At the end of an actuator's hollow rod, this part gives the load its M8 female thread. The rod is 30 mm outside; measured back from its front face, it has a 25 mm pilot bore 4 mm deep and then an M24 x 1.5 thread to 32 mm. A ball screw inside comes to within 46 mm of that face. The joint must be tightened with a spanner while the rod is retracted, when the actuator's cap is 10 mm behind the face. Thrust is up to 2.46 kN in push and pull, without side load. The part stands in the open, in workshop air, and is handled by fitters. The plant uses 500 a year.

Stainless 303 cuts freely and does not rust where spanners scratch it. The shank and pilot are turned in one chucking, the face and load thread in a second, and the flats are milled.

The M8 thread is 16 mm deep, twice its diameter. The stud in it sees 2,457 / 36.6 mm² = 67 MPa. The drilled hole runs on to 22 mm, so it reaches into the shank and the head can stay short. At the shank's relief, 21.75 mm across, about 320 mm² remain round the hole.

The head stands 9 mm out of the rod at the rod's own diameter, with flats for a 27 mm spanner. A pilot of 24.95 mm, 3 mm long, centres it, and the shoulder behind the head takes the push. The M24 x 1.5 shank ends 30 mm behind the face and stays clear of the ball screw.

The part in FreeCAD (millimetres):

```python
"""Rod tip."""

import math

import FreeCAD as App
import Part
from FreeCAD import Vector

PITCH = {4: 0.7, 6: 1.0, 8: 1.25}  # ISO coarse
RELIEF = 3
RELIEF_UNDER = 2.25
LEAD_IN = 0.5
EDGE = 0.3
DRILL_POINT = 118
ROD_D = 30
ROD_PLAY = 0.06
TIP_L, TIP_AF, TIP_THREAD = 9, 27, 8
TIP_THREAD_DEPTH = 16
TIP_PILOT_D, TIP_PILOT_L, TIP_SHANK_D, TIP_SHANK_L, TIP_PLAY = 25, 3, 24, 30, 0.05


def half_section(*points):
    """The face that a round piece is revolved from, through (diameter, z) points."""
    corners = [Vector(d / 2, 0, z) for d, z in points]
    return Part.Face(Part.makePolygon(corners + corners[:1]))


def point_of(d):
    """Length of a drill's point."""
    return d / 2 / math.tan(math.radians(DRILL_POINT / 2))


def stepped(d, depth, pilot, pilot_depth):
    """Cutter for a blind tapped or reamed hole with a chamfered mouth, down from z = 0."""
    section = half_section((0, 0), (d + 2 * EDGE, 0), (d, -EDGE), (d, -depth), (pilot, -depth), (pilot, -pilot_depth),
                           (0, -pilot_depth - point_of(pilot)))
    return section.revolve(Vector(0, 0, 0), Vector(0, 0, 1), 360)


def tapped(d, depth):
    return stepped(d, depth, round(d - PITCH[d] + 0.01, 1), depth + 3 * PITCH[d])


d, pilot, root = ROD_D - ROD_PLAY, TIP_PILOT_D - TIP_PLAY, TIP_SHANK_D - RELIEF_UNDER
load_hole = tapped(TIP_THREAD, TIP_THREAD_DEPTH)
section = half_section((0, -TIP_SHANK_L), (TIP_SHANK_D - 4 * LEAD_IN, -TIP_SHANK_L),
                       (TIP_SHANK_D, -TIP_SHANK_L + 2 * LEAD_IN), (TIP_SHANK_D, -TIP_PILOT_L - RELIEF),  # M24 x 1.5
                       (root, -TIP_PILOT_L - RELIEF), (root, -TIP_PILOT_L),
                       (pilot - 2 * EDGE, -TIP_PILOT_L), (pilot, -TIP_PILOT_L + EDGE), (pilot, 0),
                       (d - 2 * EDGE, 0), (d, EDGE), (d, TIP_L - EDGE), (d - 2 * EDGE, TIP_L), (0, TIP_L))
tip = section.revolve(Vector(0, 0, 0), Vector(0, 0, 1), 360)
for x in (TIP_AF / 2, -TIP_AF / 2 - ROD_D):  # for a 27 mm spanner
    tip = tip.cut(Part.makeBox(ROD_D, ROD_D, TIP_L, Vector(x, -ROD_D / 2, 0)))
tip = tip.cut(load_hole.translated(Vector(0, 0, TIP_L)))

result = tip
Part.show(result)
```
